- Fixed ring of two planetary stages inside a vehicle's drive wheel, and the spindle that the wheel turns on.
- Stations in mm along the axle from the tyre's middle, positive toward the motor.
- Planets: 27 teeth, module 0.8, 12 wide, orbit radius 18, suns of 18 teeth. They run at -18.4 to -6.4 and 7.6 to 19.6, and go in from the free end.
- Two ball bearings 80 × 100 × 10, at -21 to -11 and -1 to 9, with a spacer between. A plate with four M4 screws on a 72 circle clamps their inner rings.
- Shaft seal for 90, lip at 16.4.
- Motor bracket: face at 35, bore 70 × 3.5 deep, six M6 screws on a 102 circle from the motor's side.
- Wheel load 1,400 N, peak torque 87 N m, 120 rpm, greased.
- 50 a year.

Teeth and bearing seats on one piece cannot run out against each other through a joint, so ring and spindle are one. The tooth count follows: 18 + 2 × 27 = 72.

At the peak the second stage puts 87 × 4/5 = 69.6 N m on the ring, or 69,600 / (3 × 28.8) = 806 N per planet. Over 12 × 0.8 mm² that is 84 MPa, perhaps 170 with the tooth's form. Bar of 42CrMo4 at 30 HRC carries this, so the ring is turned and broached without hardening the teeth. Only the seal's track is hardened, then ground with the bearing seat and spigot.

The teeth run right through to a 62 mm relief, wider than their 59.6 root, so the broach runs out freely. The free end has a lead-in for the planets and stops 0.3 short of the bearing, so the plate clamps the rings and not the spindle. A 116 flange, 8 thick, holds the six M6 threads.

The model, in CadQuery:

```python
"""Ring gear. The fixed ring of both stages, which is also the wheel's spindle."""

import math
import cadquery as cq

SIDES = (-1, 1)
CORE, PITCH = {3: 2.5, 4: 3.3, 5: 4.2, 6: 5, 8: 6.8, 10: 8.5}, {3: 0.5, 4: 0.7, 5: 0.8, 6: 1, 8: 1.25, 10: 1.5}  # coarse threads
WHEEL_W = 50
GEAR_MODULE = 0.8
SUN_TEETH = 18
PLANET_TEETH = 27
GEAR_BACKLASH = 0.06
RING_TEETH = SUN_TEETH + 2 * PLANET_TEETH
SPINDLE_SEAT = 79.98
HUB_BEARING = (80, 100, 10)
HUB_BEARINGS_AT = (-21, -1)
SEAL = (90, 110, 12)
SEAL_TRACK = 14
SPINDLE_SHOULDER_D = 85
SPINDLE_FLANGE_D, SPINDLE_FLANGE_AT, SPINDLE_PCD, SPIGOT_D, SPIGOT_H = 116, 27, 102, 70, 3
SPINDLE_SPIGOT = SPIGOT_D - 0.04
RING_END = 21
RING_RELIEF_D = 62
RING_MOUTH_D = 60
RETAINER_PCD = 72
RETAINER_THREAD = 9
BRACKET_AT = 35


def polar(radius, angle):
    return (radius * math.cos(math.radians(angle)), radius * math.sin(math.radians(angle)))


def circle(diameter, count, start=0):
    """Points of a bolt circle."""
    return [polar(diameter / 2, start + 360 * k / count) for k in range(count)]


def turned(*corners):
    """A solid of revolution about z from its half section: (diameter, height) or (diameter, height, chamfer)."""
    section = [(d / 2, z) for d, z in broken(corners)]
    return cq.Workplane("XZ").polyline(section).close().revolve(360, (0, 0), (0, 1))


def broken(corners):
    """The corners of a half section with their chamfers cut."""
    points = []
    for k, (d, z, *edge) in enumerate(corners):
        for other in (corners[k - 1], corners[(k + 1) % len(corners)]) if edge else ():
            share = edge[0] / math.hypot((other[0] - d) / 2, other[1] - z)
            points.append((d + (other[0] - d) * share, z + (other[1] - z) * share))
        if not edge:
            points.append((d, z))
    return points


def flank(module, teeth, backlash, addendum, dedendum, count=5):
    """Radius and half angle of a 20 degree involute tooth, from root to tip."""
    pitch, pressure = module * teeth / 2, math.radians(20)
    base, root, tip = pitch * math.cos(pressure), pitch - dedendum * module, pitch + addendum * module
    involute = lambda angle: math.tan(angle) - angle
    half = lambda r: math.degrees((math.pi * module / 2 - backlash) / (2 * pitch) + involute(pressure) - involute(math.acos(base / r)))
    radii = [root + (tip - root) * (k / (count - 1)) ** 1.4 for k in range(count)]
    return [(r, half(r)) for r in radii]


def gear(module, teeth, backlash, addendum=1, dedendum=1.25):
    """Outline of a spur gear with a tooth on +x."""
    side, step = flank(module, teeth, backlash, addendum, dedendum), 360 / teeth
    (root, root_half), (tip, tip_half) = side[0], side[-1]
    outline = cq.Workplane("XY").moveTo(*polar(root, -root_half))
    for middle in (k * step for k in range(teeth)):
        outline = (
            outline
            .spline([polar(r, middle - half) for r, half in side[1:]], includeCurrent=True)
            .threePointArc(polar(tip, middle), polar(tip, middle + tip_half))
            .spline([polar(r, middle + half) for r, half in side[-2::-1]], includeCurrent=True)
            .threePointArc(polar(root, middle + step / 2), polar(root, middle + step - root_half))
        )
    return outline.close()


def tapped(size, depth):
    """Cutter for a blind coarse thread, drilled three pitches deeper, upward from z = 0."""
    core, bottom = CORE[size], depth + 3 * PITCH[size]
    return turned((0, 0), (size, 0), (size, depth), (core, depth), (core, bottom), (0, bottom + 0.3 * core))


BEARING_FACE = HUB_BEARINGS_AT[0]
BEARING_SHOULDER = HUB_BEARINGS_AT[1] + HUB_BEARING[2]
SPINDLE_END = BEARING_FACE + 0.3  # short of the bearing's face, so that the retainer clamps both inner rings and their spacer
SPINDLE_SECTION = [
    (0, SPINDLE_END), (SPINDLE_SEAT, SPINDLE_END, 0.5), (SPINDLE_SEAT, BEARING_SHOULDER), (SPINDLE_SHOULDER_D, BEARING_SHOULDER),
    (SPINDLE_SHOULDER_D, SEAL_TRACK - 4), (SEAL[0], SEAL_TRACK), (SEAL[0], SPINDLE_FLANGE_AT), (SPINDLE_FLANGE_D, SPINDLE_FLANGE_AT, 0.5), (SPINDLE_FLANGE_D, BRACKET_AT, 0.5),
    (SPINDLE_SPIGOT, BRACKET_AT), (SPINDLE_SPIGOT, BRACKET_AT + SPIGOT_H, 0.5), (RING_RELIEF_D, BRACKET_AT + SPIGOT_H), (RING_RELIEF_D, RING_END), (0, RING_END)]
RING_GAPS = (GEAR_MODULE, RING_TEETH, -GEAR_BACKLASH, 1.25, 0.9)  # the ring's gaps are the teeth of this outline
SPINDLE_SCREWS = circle(SPINDLE_PCD, 6)
RETAINER_SCREWS = circle(RETAINER_PCD, 4, 45)

ring = turned(*SPINDLE_SECTION)
for s in SIDES:
    ring = ring.cut(gear(*RING_GAPS).extrude(s * WHEEL_W))
ring = ring.cut(turned((0, SPINDLE_END), (RING_MOUTH_D, SPINDLE_END), (RING_MOUTH_D - 8, SPINDLE_END + 4), (0, SPINDLE_END + 4)))  # lead-in for the planets
ring = ring.cut(
    cq.Workplane("XY", origin=(0, 0, SPINDLE_FLANGE_AT))
    .pushPoints(SPINDLE_SCREWS)
    .circle(3)
    .extrude(BRACKET_AT - SPINDLE_FLANGE_AT)
)
for x, y in RETAINER_SCREWS:
    ring = ring.cut(tapped(4, RETAINER_THREAD).translate((x, y, SPINDLE_END)))

result = ring
```
